This part rolls on the end of a robot's forearm and carries the hand, which bends about a cross axis. Shafts inside it turn two drives through right angles. Datum: wrist centre; x forward, y left, in mm.

- Roll carrier behind: 170 diameter, face x −218, sixteen M8 on 150, driven from the front; an 8 mm dowel on the same circle, at the top (y 0, z 75).
- Bend carrier on the right: 164 diameter, face y −62, nine M10 on 120; an 8 mm dowel on the same circle, at x 52, z −30.
- Two bearings 80 outside, 16 wide: on the x axis at x −60 to −44, entering from the front; on the y axis at y −60 to −44.
- Shaft cartridge from the left: 52 diameter, y 34 to 78, four M5 on 66. It shares the bend axis.
- The hand swings ±125° and passes 69 from the bend axis. Fully bent, it leaves a radius of 51 round the x axis at x −62, and 60 at x −120.
- Loads: 2,060 N and 1,360 N m.
- Greased inside; 10,000 a year.

The hand sweeps close round this part, so it must be slim and yet hold two bearing rows at right angles. Ductile iron suits the thin, loaded neck. It is sand-cast round a core as two crossing tubes.

The nose is 94 mm across and open in front, so the first bearing and its gear go in that way. Its corner swings at √(46² + 47²) = 66 mm, which clears the hand by 3 mm. The neck grows toward the rear from 47 mm radius to 57 at x −120 and 63 at the flange, staying inside the bent hand.

The weakest place is near x −61, where the 80 mm seat leaves 7 mm of wall. As a bare tube it sees (1,360 + 2,060 × 0.061) / 38.8 cm³ = 38 MPa, and the crossing tube helps it there.

On the right the body flares for the bend carrier. That pilot and the cartridge's seat set one axis, so they are ground in line. The rear flange is faced in front under the screws' heads.

The model, in build123d:

```python
"""Wrist body."""

import math
from collections import namedtuple
from functools import cache
from build123d import *

FOREARM = 1280
STOCK = 3  # on cast faces that are machined
PRESS = 0.01  # a bearing ring; two such fits take 0.016 of its radial clearance, so all are C3, and those to 50 bore C4
SLIP = 0.03  # a shaft that a bearing passes over, and a dowel in its second hole
LEAD_IN = 0.8
EDGE_BREAK = 0.5  # round the machined faces that a hand meets
O_GROOVE = (3.4, 2)
PITCH = {3: 0.5, 4: 0.7, 5: 0.8, 6: 1, 8: 1.25, 10: 1.5, 12: 1.75, 16: 2, 24: 3}
CLEAR = {3: 3.2, 4: 4.5, 5: 5.5, 6: 6.6, 8: 9, 10: 11, 12: 13.5, 16: 17.5}
SHIMS = {"Drive shims": (63, 80, 1), "Bend shims": (63, 80, 4), "Twist shims": (28, 40, 4), "Mitre shims": (15, 21, 2)}  # DIN 988; the bevels' thrust goes through them, so they set the mesh
SHIM_ROOM = 0.5  # that a shimmed bearing has toward its mesh
DOWELS = {6: 16, 8: 16, 10: 24, 12: 32, 20: 70}  # ISO 8734, by diameter: length
GAUGE_PIN = 5
Reducer = namedtuple("Reducer", "name spigot flange body carrier bore case_screw case_circle case_angles out_screw out_circle out_angles module sun crank pins gears dowel dowel_angle")


def spaced(count, first=0.0):
    return [first + 360 * k / count for k in range(count)]


def grouped(middles, count, step):
    return [m + step * (k - (count - 1) / 2) for m in middles for k in range(count)]


ROLL = Reducer("Roll", (190, -33), (236, 22), (196, 44), (170, 54), 42, 8, 216, spaced(16, 11.25), 8, 150, grouped(spaced(4, 45), 4, 17), 1.5, 36, 36, 60, (-48, -36), 8, 0)
BEND = Reducer("Bend", (180, -5), (234, 22), (190, 63), (164, 73), 36, 8, 212, spaced(15, 12), 10, 120, grouped(spaced(3, 60), 3, 16), 1.5, 21, 42, 40, (-16, -6), 8, 30)
BELL_END = 1008
NECK_FLANGE_X, NECK_FLANGE_R, NECK_LAND, KNUCKLE_R, NOSE_X = (-222, -179), 91, 67.5, 47, 46
BEND_FACE = -135
CARTRIDGE_Y = (34, 78, 102)
CARTRIDGE_D = 52
BEVEL_Z = (34, 44, 60)
X, Y, Z = Vector(1, 0, 0), Vector(0, 1, 0), Vector(0, 0, 1)
ORIGIN = Location()
Bore = namedtuple("Bore", "name at d top floor rough fit", defaults=(0, False))
Holes = namedtuple("Holes", "at points d depth kind fine", defaults=("tapped", None))


def seat(at, out, across=None):
    """A place whose z axis points along out."""
    return Plane(at, x_dir=across or (Z if abs(out.X) > 0.9 else X), z_dir=out).location


def up(z):
    return Pos(0, 0, z)


def flipped(z=0.0):
    return Pos(0, 0, z) * Rot(180, 0, 0)


def polar(radius, angle):
    return radius * math.cos(math.radians(angle)), radius * math.sin(math.radians(angle))


def ring(circle, angles):
    return [polar(circle / 2, a) for a in angles]


def oblong(a0, a1, b0, b1, *radius):
    return [(a0, b0, *radius), (a1, b0, *radius), (a1, b1, *radius), (a0, b1, *radius)]


def outline(points, plane=Plane.XY):
    """A sketch through points (a, b) or (a, b, corner radius)."""
    with BuildSketch(plane) as sketch:
        Polygon(*[p[:2] for p in points], align=None)
        for a, b, radius in (p for p in points if len(p) == 3):
            fillet(sketch.vertices().sort_by_distance((a, b, 0))[0], radius)
    return sketch.sketch


def spun(points, at=ORIGIN):
    """A body of revolution through points (r, z) about the z axis of at."""
    with BuildPart() as body:
        revolve(outline(points, Plane.XZ), Axis.Z)
    return at * body.part


def rod(d, z0, z1, at=ORIGIN):
    return at * Solid.make_cylinder(d / 2, abs(z1 - z0), Plane.XY.offset(min(z0, z1)))


def boss(d, height, at, edge=3):
    """A round cast boss whose top lies on z = 0 of at."""
    return spun([(0, 0), (d / 2, 0, edge), (d / 2 + height * 0.05, -height), (0, -height)], at)


def cut(*shapes):
    if shapes:
        add(list(shapes), mode=Mode.SUBTRACT)


def faced(name, at, d, inside=0, z=0.0):
    return Bore(name, at, d, z + STOCK + 1, z, inside)


def screw_land(inner, outer, z, at=ORIGIN):
    """The stock that is faced off a cast flange, under its screws' heads."""
    return spun(oblong(inner, outer + 1, z, z + STOCK + 1), at)


def ring_recess(at, d, rough):
    """For an O-ring round a spigot, at the mouth of its bore."""
    return Bore("O-ring recess", at, d + 2 * O_GROOVE[0], 0, -O_GROOVE[1], rough)


def bore(bores):
    cut(*[rod(b.d, b.floor, b.top, b.at) for b in bores if not b.fit])
    cut(*[spun([(0, b.floor), (b.d / 2, b.floor), (b.d / 2, b.top - LEAD_IN), (b.d / 2 + LEAD_IN, b.top), (0, b.top)], b.at) for b in bores if b.fit])


def rim(piece, at):
    """The outline of the face that lies round the origin of at."""
    plane = Plane(at)
    level = [face.outer_wire() for face in piece.faces().filter_by(plane) if abs(plane.to_local_coords(face.center()).Z) < 0.01]
    return next(wire for wire in level if Face(wire).is_inside(plane.origin, 0.02))


def break_edges(part, *places):
    for at in places:
        edges = rim(part, at).edges()
        if len(edges) > 1:
            chamfer(edges, EDGE_BREAK)
        else:
            r = edges[0].radius
            cut(spun([(r - EDGE_BREAK - 0.2, 0.2), (r + 0.2, -EDGE_BREAK - 0.2), (r + 0.2, 0.2)], at))


def gauge_hole(at):
    return Holes(at, [(0, 0)], GAUGE_PIN, 6, "reamed")


def drilled(holes):
    """The drill's diameter and depth under a thread, a reamed seat or a plain hole."""
    if holes.kind == "tapped":
        pitch = holes.fine or PITCH[holes.d]
        return round(holes.d - pitch + 0.01, 1), holes.depth + 2 * pitch
    return (round(holes.d) - 0.2 if holes.d < 13 else holes.d - 0.5, holes.depth) if holes.kind == "reamed" else (holes.d, holes.depth)


def drill(*patterns):
    tools = []
    for holes in patterns:
        d, depth = drilled(holes)
        step = [(d / 2, -holes.depth), (d / 2, -depth)] if depth > holes.depth else [(d / 2, -depth)] * (d < holes.d)
        tool = spun([(0, 0.5), (holes.d / 2, 0.5), (holes.d / 2, -holes.depth), *step, (0, -depth - 0.3 * d)])
        tools += [holes.at * Pos(*p) * tool for p in holes.points]
    cut(*tools)


ALONG_X, ALONG_Y = seat((0, 0, 0), X), seat((0, 0, 0), Y)


def dowel_hole(reducer):
    """In the carrier's face, between its screws."""
    return Holes(up(reducer.carrier[1]), ring(reducer.out_circle, [reducer.dowel_angle]), reducer.dowel, DOWELS[reducer.dowel] / 2, "reamed")


def facing(at, holes):
    """The same holes in the piece that lies on them; at is the place of the piece that has them."""
    return holes._replace(at=at * holes.at * flipped(), points=[(x, -y) for x, y in holes.points])


def slip_holes(holes):
    return holes._replace(d=holes.d + SLIP, depth=DOWELS[holes.d] / 2 + 1)


def over_dowels(at, holes):
    return slip_holes(facing(at, holes))


BEND_AT = ALONG_Y * up(BEND_FACE)
FLARE_Y = BEND_FACE + BEND.carrier[1] - 4
DRIVE_SHIMS_Z = BEVEL_Z[2] + SHIMS["Drive shims"][2]
CARTRIDGE_SCREWS = ring(66, spaced(4, 45))
WRIST_BORES = [
    faced("flange", ALONG_X * flipped(NECK_FLANGE_X[0]), 2 * NECK_FLANGE_R + 4, 84),
    Bore("roll carrier pilot", ALONG_X * flipped(NECK_FLANGE_X[0]), ROLL.carrier[0], 0, -4, 84, True),
    faced("nose", ALONG_X * up(NOSE_X), 2 * KNUCKLE_R + 4, 66),
    Bore("drive bevel bearing seat", ALONG_X * up(NOSE_X), 80 - PRESS, 0, -NOSE_X - DRIVE_SHIMS_Z, 72, True),
    faced("flare", ALONG_Y * flipped(FLARE_Y), 182, 66),
    Bore("bend carrier pilot", ALONG_Y * flipped(FLARE_Y), BEND.carrier[0], 0, -4, 66, True),
    Bore("driven bevel bearing seat", ALONG_Y * flipped(), 80 - PRESS, -FLARE_Y - 4, BEVEL_Z[1] - SHIM_ROOM, 72, True),
    Bore("way for the driven bevel", ALONG_Y * flipped(), 77, BEVEL_Z[1] - SHIM_ROOM, 8, 72),
    faced("cartridge face", ALONG_Y * up(CARTRIDGE_Y[1]), 2 * KNUCKLE_R + 4, 40),
    ring_recess(ALONG_Y * up(CARTRIDGE_Y[1]), CARTRIDGE_D, CARTRIDGE_D - 2 * STOCK),
    Bore("cartridge seat", ALONG_Y * up(CARTRIDGE_Y[1]), CARTRIDGE_D, -O_GROOVE[1], -58, CARTRIDGE_D - 2 * STOCK, True),
]
WRIST_RIMS = [ALONG_X * flipped(NECK_FLANGE_X[0]), ALONG_X * up(NECK_FLANGE_X[1]), ALONG_Y * flipped(FLARE_Y)]
WRIST_HOLES = {
    "flange": Holes(ALONG_X * flipped(NECK_FLANGE_X[0] + 4), ring(ROLL.out_circle, ROLL.out_angles), CLEAR[8], 40, "plain"),
    "carrier": Holes(ALONG_Y * flipped(FLARE_Y + 4), ring(BEND.out_circle, BEND.out_angles), BEND.out_screw, 15),
    "cartridge": Holes(ALONG_Y * up(CARTRIDGE_Y[1]), CARTRIDGE_SCREWS, 5, 12),
    "roll dowel": over_dowels(ALONG_X * up(BELL_END - FOREARM), dowel_hole(ROLL)),
    "bend dowel": over_dowels(BEND_AT, dowel_hole(BEND)),
    "roll zero": gauge_hole(Pos(NECK_FLANGE_X[1] - 16, 0, NECK_FLANGE_R)),
    "bend zero": gauge_hole(Pos(0, FLARE_Y + 8, 88.5)),
}


@cache
def wrist_body_skin():
    rear, front = NECK_FLANGE_X
    with BuildPart() as body:
        add(spun([(0, rear - STOCK), (NECK_FLANGE_R, rear - STOCK), (NECK_FLANGE_R, front + STOCK, 4), (63, front + STOCK, 4), (57, -120, 200), (KNUCKLE_R, -62, 60), (KNUCKLE_R, NOSE_X + STOCK), (0, NOSE_X + STOCK)], ALONG_X))
        add(spun([(0, FLARE_Y - STOCK), (88, FLARE_Y - STOCK), (88, -54, 5), (KNUCKLE_R - 3, -16, 20), (KNUCKLE_R - 3, CARTRIDGE_Y[1] + STOCK), (0, CARTRIDGE_Y[1] + STOCK)], ALONG_Y))
        add(boss(12, 12, WRIST_HOLES["bend zero"].at, 1))
    return body.part


@cache
def wrist_body_room():
    with BuildPart() as room:
        add(spun([(0, -250), (45, -250), (45, -140, 50), (36, -75, 20), (36, NOSE_X + STOCK), (KNUCKLE_R + 3, NOSE_X + STOCK), (KNUCKLE_R + 3, 110), (0, 110)], ALONG_X))
        add([rod(71, -95, 0, ALONG_Y), rod(CARTRIDGE_D - 2 * STOCK, 0, 105, ALONG_Y)])
    return room.part


with BuildPart() as body:
    add(wrist_body_skin())
    cut(wrist_body_room(), screw_land(NECK_LAND, NECK_FLANGE_R, NECK_FLANGE_X[1], ALONG_X))
    bore(WRIST_BORES)
    break_edges(body, *WRIST_RIMS)
    drill(*WRIST_HOLES.values())

result = body.part
```
